Floor of a servo's gearbox; 50,000 a year. Heights are from the case ledge it lies on, y from the case's centre.

- Case recess: 26.5 × 61.5 mm, 3.3 mm deep. Round its mouth lies a 0.8 mm sealing cord, in a groove whose inner wall is the floor's edge. The cover, 26.6 × 61.6 mm inside, slips over the floor's upper rim. Cover bosses, 5 mm across, stand at x ±12, y ±29.5.
- Output, y −19.2: ball bearing 14 × 3.5 mm, top at 2.8, loaded with 430 N. Below it a potentiometer, face at −1.9, collar 10 mm, 2 mm screws at x ±9.3.
- y −3.9: a 6 mm bush.
- Motor, y 9.1: face at 0, boss 6 × 1.2 mm, a 2 mm hole 8.5 mm out at 45°. Its 5.1 mm pinion ends at 4.7 and meets a wheel from the −y side, at 3.2 to 4.4.
- On the same axis a 2 mm pin stands above the pinion, inside a gear hollowed to 9 mm up to 8.8. A bush in the cover holds the pin's upper end.
- Cover screws, 1.6 mm: (11.6, −9.5) and (−11.6, 4); cover posts end at 7.3.
- Circuit board: top at −22, 1.7 mm holes at (±5.2, −27.3).
- Injection tools open straight.

So many seats in one piece call for moulding, and PA6-GF30 is stiff enough for them. The bearing's 430 N presses its seat with 430 / (14 × 3.5) = 8.8 MPa.

The plate is 1.5 mm thick, with 1.1 mm rims and webs rather than a thick floor. The bearing seat is 13.95 mm, for a light press.

The hard place is the pin above the motor pinion. A tower, 8.4 mm across, bridges the pinion and is cut away on the −y side, so the wheel can reach it. A narrower column on top grips the pin over about 2.2 mm. The tower clears the hollow gear by 0.3 mm a side. Its inside opens downward, so the core fills it and the cavity shuts against the core in the window. No side core is needed.

Posts take the two cover screws, a small peg sets the motor's turn, and two long tapered posts end in pegs for the board.

The floor's corners are cut away round the cover's bosses, so at each of them about 8 mm of the sealing cord has no inner wall. A stretched ring would slip inward there; the ring must be moulded to the groove's shape.

The model, in CadQuery:

```python
"""Gear deck. z = 0 is the case's top edge, 3.3 mm above the ledge; UPPER_SEAM and BOARD_Z count from the servo's foot."""

import math
import cadquery as cq

LENGTH, WIDTH = 65, 30
UPPER_SEAM = 29
DRAFT = 0.5
LEAD_IN = 0.3
SCREW_INSET = 3
CASE_SCREW = (WIDTH / 2 - SCREW_INSET, LENGTH / 2 - SCREW_INSET)  # one in each corner
TOP_SCREWS = [(11.6, -9.5), (-11.6, 4)]
TOP_SCREW_PILOT = 1.3
POT_SCREW_D, POT_SCREW_PILOT = 2, 1.6
SEAL_LAND, SEAL_GROOVE = 0.6, 1.15  # from the outside in
SPIGOT = SEAL_LAND + SEAL_GROOVE  # inset of the case's recess, which centres the deck
FIT = 0.05  # play a side of a spigot
RUN = 0.04  # play of a running fit
MODULE_2, PINION_2_TEETH, WHEEL_3_TEETH = 0.5, 10, 42
MODULE_3, PINION_3_TEETH, OUTPUT_WHEEL_TEETH = 0.6, 13, 38
OUTPUT_Y = -19.2
CENTRE_Y = OUTPUT_Y + MODULE_3 * (PINION_3_TEETH + OUTPUT_WHEEL_TEETH) / 2
MOTOR_Y = CENTRE_Y + MODULE_2 * (PINION_2_TEETH + WHEEL_3_TEETH) / 2
DECK_BOTTOM, DECK_TOP = -3.3, -0.5
WHEEL_2_Z = 1.5
HAT_DEPTH = 4
PINION_2_Z = WHEEL_2_Z + HAT_DEPTH
END_PLAY = 0.1
EDGE = 0.15  # lead-in of the pin's seat
PIN_D = 2
PIN_Z = 2.9
PIN_TIGHT = 0.02
BUSH_D = 6
LOWER_BEARING_OUTSIDE, LOWER_BEARING_WIDTH = 14, 3.5  # L-1470
SEAT_TIGHT = 0.05  # interference of the bearing's seat
CORNER_BOSS_R = 2.5
POST_Z = 4
BOSS_WALL, WEB_T = 1.5, 1.1
GEAR_GAP = 0.2
DECK_T, RIM_T, RIM_TOP, DECK_POST_R = 1.5, 1.1, 2, 1.65
TOWER_R, TOWER_BORE_R, TOWER_CEILING, TOWER_ROOF, TOWER_COLLAR_R = 4.2, 2.85, 1.7, 1.4, 2.1
PEGS = [(-5.2, -27.3), (5.2, -27.3)]
PEG_D = 1.5
PEG_L = 1.4
PEG_POST_D = 3
MOTOR_L = 21
MOTOR_BOSS_D = 6
MOTOR_BOSS_H = 1.2
REAR_BOSS_H = 1
MOTOR_HOLE_D, MOTOR_HOLE_R, MOTOR_HOLE_ANGLE, MOTOR_PEG_L = 2, 8.5, 45, 1.5
POT_Z = -5.2
POT_COLLAR_D = 10
POT_SCREW_X = 9.3
BOARD_T = 1
BOARD_Z = UPPER_SEAM + DECK_BOTTOM - MOTOR_L - REAR_BOSS_H - BOARD_T


def level(z):
    return cq.Workplane("XY", origin=(0, 0, z))


def polar(r, radians):
    return r * math.cos(radians), r * math.sin(radians)


def seat(at, d, z, depth, lead=LEAD_IN):
    """A round seat with a lead-in: it opens at the height z and runs depth up, or down if that is negative."""
    way = math.copysign(1, depth)
    return (
        cq.Workplane("XZ", origin=(*at, z))
        .polyline([(0, 0), (d / 2 + lead, 0), (d / 2, way * lead), (d / 2, depth), (0, depth)])
        .close()
        .revolve(360, (0, 0, 0), (0, 1, 0))
    )


def deck_outline(z, inset=0):
    """Fills the case's recess, and passes inside the cover's corner bosses."""
    x = WIDTH / 2 - SPIGOT - FIT - inset
    y = LENGTH / 2 - SPIGOT - FIT - inset
    r = CORNER_BOSS_R + GEAR_GAP + inset
    screw_x, screw_y = CASE_SCREW
    # Where the arc around a boss meets the end and the side, and its middle
    end_x = screw_x - math.sqrt(r**2 - (y - screw_y) ** 2)
    side_y = screw_y - math.sqrt(r**2 - (x - screw_x) ** 2)
    mid_x, mid_y = screw_x - r * math.sqrt(0.5), screw_y - r * math.sqrt(0.5)
    return (
        level(z)
        .moveTo(x, -side_y)
        .lineTo(x, side_y)
        .threePointArc((mid_x, mid_y), (end_x, y))
        .lineTo(-end_x, y)
        .threePointArc((-mid_x, mid_y), (-x, side_y))
        .lineTo(-x, -side_y)
        .threePointArc((-mid_x, -mid_y), (-end_x, -y))
        .lineTo(end_x, -y)
        .threePointArc((mid_x, -mid_y), (x, -side_y))
        .close()
    )


def pinion_room():
    """The hollow of the pin support, which centres the motor's boss and covers its pinion."""
    bore = (
        level(DECK_BOTTOM)
        .pushPoints([(0, MOTOR_Y)])
        .circle(TOWER_BORE_R + 0.05)
        .extrude(TOWER_CEILING - DECK_BOTTOM, taper=DRAFT)
    )
    return seat((0, MOTOR_Y), MOTOR_BOSS_D + RUN, DECK_BOTTOM, MOTOR_BOSS_H + END_PLAY).union(bore)


def deck_seats():
    return [
        seat((0, OUTPUT_Y), LOWER_BEARING_OUTSIDE - SEAT_TIGHT, DECK_TOP, -LOWER_BEARING_WIDTH),
        seat((0, CENTRE_Y), BUSH_D, DECK_TOP, DECK_BOTTOM - DECK_TOP),
    ]


output, centre, motor = (0, OUTPUT_Y), (0, CENTRE_Y), (0, MOTOR_Y)
underside = DECK_TOP - DECK_T
pot_screws = [(x, OUTPUT_Y) for x in (-POT_SCREW_X, POT_SCREW_X)]
tower_top = PINION_2_Z - END_PLAY
hollows = [pinion_room(), *deck_seats(), seat(motor, PIN_D - PIN_TIGHT, tower_top, PIN_Z - tower_top, EDGE)]

# Plate, with a rim above and below
deck = (
    deck_outline(DECK_TOP)
    .extrude(RIM_TOP - DECK_TOP, taper=DRAFT)
    .union(deck_outline(DECK_TOP).extrude(DECK_BOTTOM - DECK_TOP, taper=DRAFT))
    .faces("<Z or >Z")
    .edges()
    .chamfer(LEAD_IN)
    .cut(deck_outline(RIM_TOP, RIM_T).extrude(DECK_TOP - RIM_TOP, taper=DRAFT))
    .cut(deck_outline(DECK_BOTTOM, RIM_T).extrude(underside - DECK_BOTTOM, taper=DRAFT))
)

# Underneath: bosses and webs, against which motor and potentiometer seat
webs = (
    level(underside)
    .pushPoints([centre, motor])
    .circle(BUSH_D / 2 + BOSS_WALL)
    .extrude(DECK_BOTTOM - underside)
    .pushPoints([(0, (OUTPUT_Y + MOTOR_Y) / 2)])
    .rect(WEB_T, MOTOR_Y - OUTPUT_Y)
    .extrude(DECK_BOTTOM - underside)
    .pushPoints([output, centre, motor])
    .rect(WIDTH - 2 * SPIGOT - RIM_T, WEB_T)
    .extrude(DECK_BOTTOM - underside)
)
pot_boss_w = 2 * POT_SCREW_D + 0.2
pot_seat = (
    level(underside)
    .pushPoints([output])
    .circle(LOWER_BEARING_OUTSIDE / 2 + BOSS_WALL)
    .extrude(POT_Z - underside, taper=DRAFT)
    .pushPoints([output])
    .slot2D(2 * POT_SCREW_X + pot_boss_w, pot_boss_w)
    .extrude(POT_Z - underside, taper=DRAFT)
)
deck = deck.union(webs).union(pot_seat)

# Peg that turns the motor's tabs to their holes in the board
peg_x, peg_y = polar(MOTOR_HOLE_R, math.radians(MOTOR_HOLE_ANGLE))
peg = (peg_x, MOTOR_Y + peg_y)
for radius, top, length, taper in [
    (MOTOR_HOLE_D / 2 + 0.6, underside, underside - DECK_BOTTOM, DRAFT),
    (MOTOR_HOLE_D / 2 - 2 * FIT, DECK_BOTTOM, MOTOR_PEG_L, 5),
]:
    deck = deck.union(level(top).pushPoints([peg]).circle(radius).extrude(-length, taper=taper))

# Posts for the top screws, flush with the deck's sides
for end in (POST_Z, DECK_BOTTOM):
    posts = (
        level(DECK_TOP)
        .pushPoints(TOP_SCREWS)
        .circle(DECK_POST_R)
        .extrude(end - DECK_TOP, taper=DRAFT)
        .intersect(deck_outline(DECK_TOP).extrude(end - DECK_TOP, taper=DRAFT))
    )
    deck = deck.union(posts)

# Pin support: a bridge over the motor pinion, open toward the wheel that it drives
half_chord = math.sqrt(TOWER_R**2 - 1)
tower = (
    level(DECK_TOP)
    .moveTo(-half_chord, MOTOR_Y - 1)
    .threePointArc((0, MOTOR_Y + TOWER_R), (half_chord, MOTOR_Y - 1))
    .close()
    .extrude(TOWER_CEILING + TOWER_ROOF - DECK_TOP, taper=DRAFT)
)
pin_holder = (
    level(TOWER_CEILING)
    .pushPoints([motor])
    .circle(TOWER_BORE_R)
    .extrude(tower_top - LEAD_IN - TOWER_CEILING, taper=DRAFT)
)
collar = level(tower_top).pushPoints([motor]).circle(TOWER_COLLAR_R).extrude(-LEAD_IN)
deck = deck.union(tower).union(pin_holder).union(collar)

# Long posts, whose pegs place the board
post_end = BOARD_Z + BOARD_T - UPPER_SEAM
deck = deck.union(
    level(underside)
    .pushPoints([(x, y - PEG_POST_D / 2) for x, y in PEGS])
    .rect(WEB_T, PEG_POST_D)
    .extrude(DECK_BOTTOM + LEAD_IN - underside)
)
for d, top, length, taper in [
    (PEG_POST_D, underside, underside - post_end, DRAFT),
    (PEG_D, post_end, PEG_L, 2 * DRAFT),
]:
    deck = deck.union(level(top).pushPoints(PEGS).circle(d / 2).extrude(-length, taper=taper))
deck = deck.faces("<Z").edges().chamfer(LEAD_IN)

for hollow in hollows:
    deck = deck.cut(hollow)
deck = (
    deck.copyWorkplane(level(tower_top))
    .pushPoints([output])
    .hole(POT_COLLAR_D + 2 * FIT)
    .pushPoints(pot_screws)
    .hole(POT_SCREW_PILOT)
    .pushPoints(TOP_SCREWS)
    .hole(TOP_SCREW_PILOT)
)

result = deck
```
